The plastic front cowl of a ride-on scrubber is screwed to a sheet-steel tower behind it. Halfway up, the tower is too far back for the side screws to reach. Provide the missing anchor on each side.

Measured from the front face of the tower's web and from its centre line:
- The M6 screw runs across the machine, 60 mm ahead of the web. It comes from outside, through a spacer of 12 mm diameter that ends 99 mm from the centre line.
- A computer on the web reaches 92 mm out. The cowl's inner wall is at 108 mm.
- The web is flat out to 99 mm.
- Somebody's knee may push or pull with 300 N along the screw.
- The cowl comes off for repairs, so the screw is used often.

Quantity: 600 a year.

Only 16 mm is free between the computer and the cowl, so the anchor is a flat ear standing on edge, 93 to 99 mm from the centre line. It clears the computer by 1 mm and gives the spacer a face at the right place.

It is laser cut from 6 mm S235, bevelled along its rear edge and tapped M6. Six millimetres hold six turns of the thread, enough for a screw that is taken out often, and no loose nut has to be held behind it.

The 300 N acts 60 mm from the web and bends the plate across its thickness. The ear therefore widens to 44 mm at its root: 300 × 60 / (44 × 6² / 6) = 68 MPa. The straight rear edge is welded to the web. With a square edge the weld would fall short: on the computer's side there is only 1 mm of room for a bead, and a fillet of 3 mm throat on the outer side alone would see 300 × 60 / (44 × 3² / 6) = 273 MPa, over the steel's yield of 235 MPa. The rear edge therefore has a 45° bevel, 5 mm deep, from the outer face, and is welded from there through the full 6 mm, flush on the computer's side; the 68 MPa then holds for the weld too. The ear is the same above and below the screw, so one piece serves both sides: the left one is turned over, to bring its bevel outward. The free end reaches 13 mm past the screw, with 10 mm corner radii.

The part in build123d (millimetres):

```python
"""Cowl ear. x runs rearward, with the web's front face at x = 140; z is the height above the floor.
y runs from 0 to 6 through the thickness, which stands 93 to 99 mm from the centre line.
This is the right ear; the left one is the same piece turned over."""

import math
from build123d import *

X, Y, Z = Vector(1, 0, 0), Vector(0, 1, 0), Vector(0, 0, 1)
CUT = Mode.SUBTRACT
TOWER_WEB = 140
COWL_SCREWS = [(224, 944, 155), (80, 591, 135), (212, 708, 135)]  # x, z, and the half width of the inner face they clamp; the ear takes the second
EAR_T = 6
EAR_BEVEL = 5  # at 45 degrees from the outer face, for a weld through the full thickness


def outline(corners, grow=0):
    """A face through corners (u, v) or (u, v, radius), offset all round by grow."""
    points = [Vector(c[0], c[1]) for c in corners]
    hand = math.copysign(1, sum(a.cross(b).Z for a, b in zip(points, points[1:] + points[:1])))
    bends = []
    for k, p in enumerate(points):
        a, b = (p - points[k - 1]).normalized(), (points[(k + 1) % len(points)] - p).normalized()
        turn = math.atan2(a.cross(b).Z, a.dot(b))
        p += (a + b).cross(Z) * (hand * grow / (1 + a.dot(b)))
        r = max((corners[k][2] if len(corners[k]) > 2 else 0) + grow * math.copysign(1, turn * hand), 0)
        run = r * math.tan(abs(turn) / 2)
        bends.append((p - a * run, p + (b - a).normalized() * (r / math.cos(turn / 2) - r), p + b * run))
    edges = []
    for (start, middle, end), after in zip(bends, bends[1:] + bends[:1]):
        if (end - start).length > 1e-6:
            edges.append(Edge.make_three_point_arc(start, middle, end))
        if (after[0] - end).length > 1e-6:
            edges.append(Edge.make_line(end, after[0]))
    return Face(Wire(edges))


def sketch_plane(axis, level):
    """Sketches across x are drawn in (y, z), across y in (x, z), across z or on a plane in (x, y)."""
    if isinstance(axis, str):
        return {"x": (Plane.YZ.offset(level), X), "y": (Plane.XZ.offset(-level), Y), "z": (Plane.XY.offset(level), Z)}[axis]
    plane = axis if isinstance(axis, Plane) else Plane(axis)
    return plane.offset(level), plane.z_dir


def pad(axis, corners, start, end, mode=Mode.ADD):
    """Sketches an outline and extrudes it along an axis from start to end."""
    plane, way = sketch_plane(axis, start)
    extrude(plane * outline(corners), amount=end - start, dir=way, mode=mode)


def rounds(axis, centres, d, start, end, mode=Mode.ADD):
    """Sketches circles and extrudes them along an axis from start to end."""
    plane, way = sketch_plane(axis, start)
    with BuildSketch(plane) as sketch:
        with Locations(*centres):
            Circle(d / 2)
    extrude(sketch.sketch, amount=end - start, dir=way, mode=mode)


def holes(axis, centres, d, start, end):
    rounds(axis, centres, d, start, end, CUT)


x, z, _ = COWL_SCREWS[1]
with BuildPart() as part:
    pad("y", [(x - 13, z - 14, 10), (TOWER_WEB, z - 22), (TOWER_WEB, z + 22), (x - 13, z + 14, 10)], 0, EAR_T)
    holes("y", [(x, z)], 6, 0, EAR_T)
    pad("z", [(TOWER_WEB - EAR_BEVEL, EAR_T), (TOWER_WEB, EAR_T - EAR_BEVEL), (TOWER_WEB, EAR_T)], z - 25, z + 25, CUT)

result = part.part
```
